At each end of a 10.5 kg battery, something must keep the pack from sliding along its steel tray, even if the robot tips and the full 103 N bears on one end. A strap over the pack holds it down. Measured outward from the pack's flat end face, the tray has two M4 threads at 13.5 mm, 24 mm to each side of the middle, and at one end it is cut away from 22 mm onward. One of the two must come off from above when the battery is changed; 40 are needed a year.

The pack only needs a low fence, so this is an angle with one bend, laser-cut from 2 mm mild steel. Both ends use the same piece.

The upright faces the pack with 0.5 mm of play and is 22 mm high. If the whole 103 N pressed on its top edge, 20 mm above the foot, the bend would see 2.1 N m. Over a width of 66 mm the section modulus is 44 mm³, which gives about 47 MPa.

The foot is 21 mm long and so ends 0.5 mm before the tray's cut-out. Its two 4.5 mm holes lie 13 mm from the upright's face. That leaves an M4 head clear of the bend, and a key can come straight down.

The model, in build123d:

```python
"""Battery stop. x runs outward from the upright's face, which stands 0.5 mm off the pack's end; z runs up from the tray."""

from collections import namedtuple
from build123d import *

STOP_T = 2
STOP_SCREW = (13, 24)
CLEAR = {2: 2.4, 2.5: 2.9, 3: 3.4, 4: 4.5, 5: 5.5, 6: 6.6, 8: 9}
DOWN = (Align.CENTER, Align.CENTER, Align.MAX)


def drilled(d, depth):
    Cylinder(d / 2, depth, align=DOWN, mode=Mode.SUBTRACT)


Strip = namedtuple("Strip", "line thick radius width")
BATTERY_STOP = Strip([(21, STOP_T / 2), (STOP_T / 2, STOP_T / 2), (STOP_T / 2, 22)], STOP_T, 2, 66)


def strip_section(strip):
    with BuildSketch(Plane.XZ) as sketch:
        with BuildLine():
            FilletPolyline(*strip.line, radius=strip.radius + strip.thick / 2)
        trace(line_width=strip.thick)
    return sketch.sketch


def stop_screws():
    return [Pos(STOP_SCREW[0], side * STOP_SCREW[1]) for side in (-1, 1)]


with BuildPart() as stop:
    extrude(strip_section(BATTERY_STOP), BATTERY_STOP.width / 2, both=True)
    with Locations(*[Pos(0, 0, STOP_T) * p for p in stop_screws()]):
        drilled(CLEAR[4], STOP_T)

result = stop.part
```
